A pipette's volume dial needs a click at each step, a fixed index mark beside its ring, and a seat for a small pinion: one part, 50,000 a year.

Seen from above, the origin is the ring's axis; x points to the reader. Heights are from the chamber floor.
- Ring: radius 8.7, with 50 notches, 0.2 deep, from height 0.2 to 6.8. At every setting one notch lies on the x axis.
- Fixed pin: 1.5 mm, at radius 11.5, 28° from x toward +y.
- Pinion: 3.8 mm hub, to stand on this part at height 6.5.
- Hood wall: flat, at x = 15. It is fitted after the ring, pin and pinion but before the ejector rod, and may be pushed against.
- Ejector rod: 2.5 mm, passing through at x = 12, y = -4.
- Index: read on the x axis, up to height 6.2.

The clicks must still hold the setting after steam at 121 °C.

The spring stays loaded during steaming, so it is PEI, which creeps little at 121 °C. It is moulded flat, in a simple two-plate tool.

A block turns on the pin and carries two leaves, each 1.1 mm thick. One curves round the ring, 0.5 mm outside it, and ends in a pointed nose at -36°, which is five notch pitches from the x axis. The other runs straight along the hood wall. The ejector rod passes between them.

Nose and tail are each moulded 0.3 mm past their working places. Fitting the hood pushes the tail in, rocks the block on its pin and loads the nose, so no separate fastening is needed. Over a notch's crest the curved leaf bends about 0.5 mm in some 9 mm of length: 1.5 x 1.1 x 0.5 / 9.1² = 1.0% strain.

The block's 3.9 mm boss rises to 6.5 mm as the pinion's seat. A finger 1.1 mm wide stands on the leaf at the x axis and serves as the index.

CAD program (build123d, mm):

```python
"""Click spring. Rocks on the pinions' pin; its leaf presses a nose into the ticks, and its tail bears on the hood"""

from math import cos, radians, sin, tan
from build123d import *

DRAFT = 0.6
CUT, KEEP = Mode.SUBTRACT, Mode.INTERSECT
SEAM_X = 15
FLOOR_Z = 58
RING_GEAR = (20, 0, 7.1, 8.7)
RING_R = RING_GEAR[3]
RING_H = 6
UNITS_H = 11.3
CLICKS = 50
TICK_DEPTH = 0.2
PINION_TOP = 1
CENTRES = 11.5
PIN_ANGLE = 28
PIN_D = 1.5
PIN_HUB = 3.8
CLICK_T, CLICK_FOOT, CLICK_PRELOAD, CLICK_Z, INDEX_Z = 2.2, 1, 0.3, FLOOR_Z - 0.18, 64  # the preload is drawn at the nose and again at the tail
PINION_Z = FLOOR_Z + UNITS_H + PINION_TOP - RING_H
CLICK_ANGLE = -5 * 360 / CLICKS


def polar(r, angle):
    return r * cos(radians(angle)), r * sin(radians(angle))


def lean(length):
    return length * tan(radians(DRAFT))


PIN_AT = polar(CENTRES, PIN_ANGLE)


def outline(*run, plane=Plane.XZ):
    """A closed outline through corners; a list among them is a smooth curve."""
    ends = [(step[0], step[-1]) if isinstance(step, list) else (step, step) for step in run]
    with BuildSketch(plane) as sketch:
        with BuildLine():
            for step, (_, last), (following, _) in zip(run, ends, ends[1:] + ends[:1]):
                if isinstance(step, list):
                    Spline(*step)
                Line(last, following)
        make_face()
    return sketch.sketch


def both_sides(*half):
    """Corners on the +Y side, from left to right, with their mirror images."""
    return [*((x, -y) for x, y in half if y), *reversed(half)]


def pad(plane, u, v, radius=0):
    """A rectangle over the spans u and v of a plane."""
    with BuildSketch(plane) as sketch:
        with Locations((sum(u) / 2, sum(v) / 2)):
            Rectangle(u[1] - u[0], v[1] - v[0])
        if radius:
            fillet(sketch.vertices(), radius)
    return sketch.sketch


def disc(d, z=0, at=(0, 0)):
    with BuildSketch(Plane.XY.offset(z)) as sketch:
        with Locations(at):
            Circle(d / 2)
    return sketch.sketch


def peg(d, start, end, at=(0, 0)):
    """A round of diameter d at the height start, with draft toward the height end."""
    with BuildPart() as part:
        with Locations(Plane((*at, start), z_dir=(0, 0, end - start))):
            Cone(d / 2, d / 2 - lean(abs(end - start)), abs(end - start), align=(Align.CENTER, Align.CENTER, Align.MIN))
    return part.part


def across(width):
    return -width / 2, width / 2


inner, outer, nose, top = RING_R + 0.5, RING_R + 1.6, RING_R - TICK_DEPTH - CLICK_PRELOAD, CLICK_FOOT + CLICK_T
tail, heel = SEAM_X - 0.2, SEAM_X + CLICK_PRELOAD
with BuildPart() as spring:
    with BuildSketch(Plane.XY.offset(CLICK_FOOT)):
        Circle(outer)
        add(outline((0, 0), polar(20, CLICK_ANGLE - 11), polar(20, PIN_ANGLE), plane=Plane.XY), mode=KEEP)
        Circle(inner, mode=CUT)
        add(outline(*both_sides((nose, 0.06), (inner - 0.05, 1.7), (inner + 0.5, 1.7)), plane=Plane.XY), rotation=CLICK_ANGLE)
    extrude(amount=CLICK_T)
    with BuildSketch():
        add(outline((7, 3.3), (tail - 1.1, 3.3), (tail - 1.1, -6.5), (heel, -6.5), (heel, -5), (tail, -4), (tail, 8), (7, 8), plane=Plane.XY))
        Circle(inner, mode=CUT)
    extrude(amount=top)
    add(peg(PIN_HUB + 0.1, top, PINION_Z - CLICK_Z, PIN_AT))  # the first pinion's seat
    extrude(disc(PIN_D + 0.15, 0, PIN_AT), UNITS_H, mode=CUT)
    extrude(pad(Plane.XY.offset(top), (inner + 0.02, outer - 0.03), across(1.1)), INDEX_Z - CLICK_Z - top)  # index

result = spring.part
```
